Fifteen wires leave a servo motor through a 12 x 10 mm window in its top and must turn forward under a small housing, which we need 1,500 times a year. The top face is a flat 28 mm wide with two M2.5 threads, 22 mm apart; from the line between them the window's centre lies 2 mm back and the face ends 14 mm back. The wires go forward in two soft sleeves, 5.4 mm outside and 5.6 mm apart, centred 3.5 mm above the face. A 1 mm rubber gasket, to be squeezed to 0.8 mm, lies beneath; sealing paste is filled in from below, through the window, and has to anchor the sleeves. Free height is 15 mm, and it gets up to 120 °C warm.

A hollow, rounded shape with small openings is a moulding, and glass-filled PA6 stays stiff at 120 °C. The block covers the flat's full 28 mm, is 21 mm long and stands 7.5 mm high once fitted. It parts at its rim; 1° of draft lets it leave the mould.

The front wall has an arch for each sleeve. Its top is 6.05 mm above the motor, while the sleeve lies on rubber at 0.8 mm, so 5.4 mm is pressed into 5.25 mm and held while the paste cures. Behind the 1.4 mm wall the hollow is wider than the arches, and the cured paste can't be pulled out through them.

Solid columns carry the screws down to two feet, 0.8 mm high. These meet the metal and set the gasket's squeeze, so that the rubber doesn't carry the screws' force. Notches 3.2 mm deep sink the screw heads.

The model, in build123d:

```python
"""Outlet block. Its rim is z = 0, 0.8 above the motor's top face, and +y points back.

BLOCK_Y and BLOCK_SCREW_Y count from the motor's flange face, FRAME and SLEEVE_Z from its underside.
"""

from math import radians, tan
from build123d import *

CLEARANCE = {2.5: 2.9, 3: 3.4, 4: 4.5}
FRAME = 60
BLOCK_W, BLOCK_L, BLOCK_TOP, BLOCK_Y = 28, 21, 7.5, 136
BLOCK_FRONT_R, BLOCK_REAR_R, BLOCK_TOP_R, BLOCK_DRAFT = 1.2, 3.5, 0.8, 1
BLOCK_SCREW_X, BLOCK_SCREW_Y, BLOCK_M = 11, 148, 2.5
NOTCH_W, NOTCH_DEPTH = 7, 3.2
BLOCK_WALL = 1.4
BLOCK_INNER_R = 0.4
GASKET_T = 1
GASKET_SQUEEZE = 0.2
FOOT_D = 5.2
FOOT_H = GASKET_T - GASKET_SQUEEZE
BLOCK_H = BLOCK_TOP - FOOT_H
SLEEVE_D = 5.4
SLEEVE_GRIP = 0.2
SLEEVE_X = 2.8
SLEEVE_Z = FRAME + GASKET_T + 2.5


def end_edges(part, end):
    return part.faces().filter_by(Plane.XY).sort_by(Axis.Z)[end].outer_wire().edges()


def block_outline(inset=0.0):
    """Seen from above; the origin lies between the two screws."""
    front = BLOCK_Y - BLOCK_SCREW_Y
    with BuildSketch() as outline:
        with Locations((0, front + BLOCK_L / 2)):
            Rectangle(BLOCK_W - 2 * inset, BLOCK_L - 2 * inset)
        fillet(outline.vertices().group_by(Axis.Y)[-1], BLOCK_REAR_R - inset)
        fillet(outline.vertices().group_by(Axis.Y)[0], max(BLOCK_FRONT_R - inset, 0.5))
    return outline.sketch


def screw_notches(grow=0.0):
    with BuildSketch() as notches:
        with GridLocations(2 * BLOCK_SCREW_X + NOTCH_W, 0, 2, 1):
            SlotCenterToCenter(NOTCH_W, NOTCH_W + 2 * grow)
    return notches.sketch


def block_arches():
    """On the front face: an arch for each sleeve, which presses it on the gasket."""
    arch, middle = SLEEVE_D - SLEEVE_GRIP, SLEEVE_Z - FRAME - FOOT_H
    lean = middle * tan(radians(2 * BLOCK_DRAFT))
    with BuildSketch(Plane.XZ.offset(BLOCK_SCREW_Y - BLOCK_Y)) as arches:
        with Locations((-SLEEVE_X, middle), (SLEEVE_X, middle)):
            Circle(arch / 2 - 0.05)
        Trapezoid(2 * SLEEVE_X + arch + 2 * lean, middle, 90 - 2 * BLOCK_DRAFT, align=(Align.CENTER, Align.MIN))
    return arches.sketch


def block_hollow():
    inside, arches = block_outline(BLOCK_WALL) - screw_notches(BLOCK_WALL), block_arches()
    with BuildPart() as hollow:
        extrude(inside, BLOCK_H - BLOCK_WALL, taper=BLOCK_DRAFT)
        fillet(end_edges(hollow, -1), BLOCK_INNER_R)
        extrude(arches, 2 * BLOCK_WALL, dir=(0, 1, 0))
    return hollow.part


hollow = block_hollow()
with BuildPart() as block:
    extrude(block_outline(), BLOCK_H, taper=BLOCK_DRAFT)
    fillet(end_edges(block, -1), BLOCK_TOP_R)
    extrude(Pos(0, 0, BLOCK_H - NOTCH_DEPTH) * screw_notches(), NOTCH_DEPTH, taper=-BLOCK_DRAFT, mode=Mode.SUBTRACT)
    add(hollow, mode=Mode.SUBTRACT)
    with GridLocations(2 * BLOCK_SCREW_X, 0, 2, 1):
        Cylinder(FOOT_D / 2, FOOT_H, align=(Align.CENTER, Align.CENTER, Align.MAX))
        Hole(CLEARANCE[BLOCK_M] / 2)

result = block.part
```
